Neighbouring switchgear tanks are pushed together on site, and plug-in couplers then join their three 12 kV busbars through insulating sockets in the tank ends, 160 mm apart. Measured inward from the outer face of the 6 mm end plate, each socket takes a coupler's rubber cone, 57.2 to 41.2 mm over 60 mm and squeezed by 1.2 mm across; behind it sits a 36 mm copper conductor with a 28 mm nose, which receives the coupler's pin and must be bare from 106 mm on, where a busbar is screwed to it. The part holds all three conductors and a 3 mm steel flange, 3 to 6 mm in, with a 70 mm wide opening round the row; it keeps in dry air at 0.4 bar for 30 years, stands 42 kV and a 75 kV impulse, and 600 are needed a year.

All three couplers must enter at once when two tanks meet, so the sockets are one casting, which fixes their 160 mm spacing. Epoxy cast under pressure bonds to the copper and the flange and closes the tank.

Each socket is a cone from 56 to 40 mm over 60 mm, 1.2 mm smaller than the rubber. That squeeze shuts out the air film along which a flashover would run.

A slab 86 mm wide and 20 mm thick joins the sockets and grips the flange over (86 - 70) / 2 = 8 mm. The mouths are flush with the end plate, so nothing stands in the way of the next tank.

Behind the sockets the resin follows the conductors and ends at 104.5 mm, just ahead of the busbar's seat. From there to the flange the surface path is about 115 mm. The sockets narrow inward inside and outside, so core and mould pull off them along the axis. A straight rim on the slab, 14 mm of it behind the flange, would drag in the mould. So the rim has 1 degree of draft both ways from the flange's back face, where the slab is 86 mm wide. That takes 14 x tan 1° = 0.24 mm a side off its back edge and 6 x tan 1° = 0.10 mm off its front edge.

CAD program (CadQuery, mm):

```python
"""Side bushing. Three inner cones for couplers in one casting; their mouths, in z = 0, are flush with the tank's end."""

import math
import cadquery as cq

SHEET = 2  # from the side of a tank's frame to the end plate's outer face
TANK_END_T = 6
PHASE_PITCH = 160
BUS_SHORT = 110  # from the same side to the busbar's end
# a stainless frame, cast into a three-phase bushing; widths across the row of phases
FLANGE_INNER = 70
FLANGE_RESIN = 86
FLANGE_OUTER = 130
FLANGE_T = 3
SOCKET_D = 36
SOCKET_NOSE = 28
SOCKET_Z = -60
LAP_Z = SHEET - BUS_SHORT
DRAFT = 1  # degrees, of the slab's rim


def three_phases(plane, width):
    """An outline of that width round a bushing's row of phases."""
    return plane.slot2D(2 * PHASE_PITCH + width, width)


def make_bushing_flange():
    """Welded gas-tight to the tank. Its outer face lies in z = 0."""
    outer = three_phases(cq.Workplane("XY"), FLANGE_OUTER).extrude(-FLANGE_T)
    inner = three_phases(cq.Workplane("XY"), FLANGE_INNER).extrude(-FLANGE_T)
    return outer.cut(inner)


phases = (-PHASE_PITCH, 0, PHASE_PITCH)

# The socket's rear end, inside the tank, has a chamfer on its outer edge: 3 along both sides
end_z = LAP_Z + 3.5
chamfer = 3
side = math.hypot(35 - 28, SOCKET_Z - end_z)
socket = (
    cq.Workplane("XZ")
    .polyline([
        (28, 0),
        (37, 0),
        (35, SOCKET_Z),
        (28 + chamfer * (35 - 28) / side, end_z + chamfer * (SOCKET_Z - end_z) / side),
        (28 - chamfer, end_z),
        (SOCKET_D / 2, end_z),
        (SOCKET_D / 2, SOCKET_Z - 6),
        (SOCKET_NOSE / 2, SOCKET_Z - 6),
        (SOCKET_NOSE / 2, SOCKET_Z),
        (20, SOCKET_Z),
    ])
    .close()
    .revolve(360, (0, 0, 0), (0, 1, 0))
)

# The slab is widest at the flange's back face, and its rim is drafted both ways from there
front = three_phases(cq.Workplane("XY"), FLANGE_RESIN).extrude(TANK_END_T, taper=DRAFT)
back = three_phases(cq.Workplane("XY"), FLANGE_RESIN).extrude(TANK_END_T - 20, taper=DRAFT)
bushing = front.union(back).translate((0, 0, -TANK_END_T))
bushing = bushing.cut(
    cq.Workplane("XY").pushPoints([(x, 0) for x in phases]).circle(60 / 2).extrude(-20)
)
for x in phases:
    bushing = bushing.union(socket.translate((x, 0, 0)))
bushing = bushing.cut(make_bushing_flange().translate((0, 0, FLANGE_T - TANK_END_T)))

result = bushing
```
